- Joins a foam barrel's rear end to the tube that carries it, and lets air in.
- Datum: the barrel's axis.
- Barrel: bore 333.6 mm, wall 1.2 mm, welded on round this part.
- Carrying tube: 100 mm outside, axis 108 mm below the barrel's, welded in.
- A sleeve of 62 mm diameter slides through on the barrel's axis and must not touch.
- Foam needs as much open area here as can be had.
- Load: a share of the barrel's 11 kg, with knocks from handling.
- Water, foam solution and heat.
- 60 needed each year.

Air has to pass, yet the barrel must hang from a tube well below its middle. A flat disc with large windows does both. It is laser-cut from 4 mm 304, so it welds to stainless barrel and tube and needs no paint.

The outside is 333.4 mm, 0.1 mm clear of the barrel all round. A rim about 16 mm wide keeps the thin barrel round. The tube's hole is 100.3 mm, inside a ring 12 mm wide that runs into the rim at the bottom, where the load passes most directly. There the disc's edge cuts the ring short, and about 8.5 mm of metal remain below the hole.

One level spoke, 18 mm wide, crosses 22 mm above the tube's centre and ties the ring to the rim on both sides. The rest is open, more than 0.05 m².

The ring's top edge lies 46 mm below the barrel's axis. The sleeve reaches 31 mm down, so 15 mm remain between them.

The part in OpenSCAD (millimetres):

```openscad
// Spider.

$fn = 360;

SPRAY_H = 58;
JET_H = -50;
BARREL_D = 336;
BARREL_T = 1.2;
SPIDER_T = 4;
SPIDER_RIM = 16;
SPOKE_W = 18;
TUBE_D = 100;

BARREL_BORE = BARREL_D - 2 * BARREL_T;
TUBE_CENTRE = [0, JET_H - SPRAY_H];

module windows() {
    difference() {
        circle(r = BARREL_BORE / 2 - SPIDER_RIM);
        translate(TUBE_CENTRE)
            circle(r = TUBE_D / 2 + 12);
        translate([0, TUBE_CENTRE[1] + 22])
            square([BARREL_BORE, SPOKE_W], center = true);
    }
}

module spider() {
    linear_extrude(SPIDER_T)
        difference() {
            circle(d = BARREL_BORE - 0.2);
            windows();
            translate(TUBE_CENTRE)
                circle(d = TUBE_D + 0.3);
        }
}

spider();
```
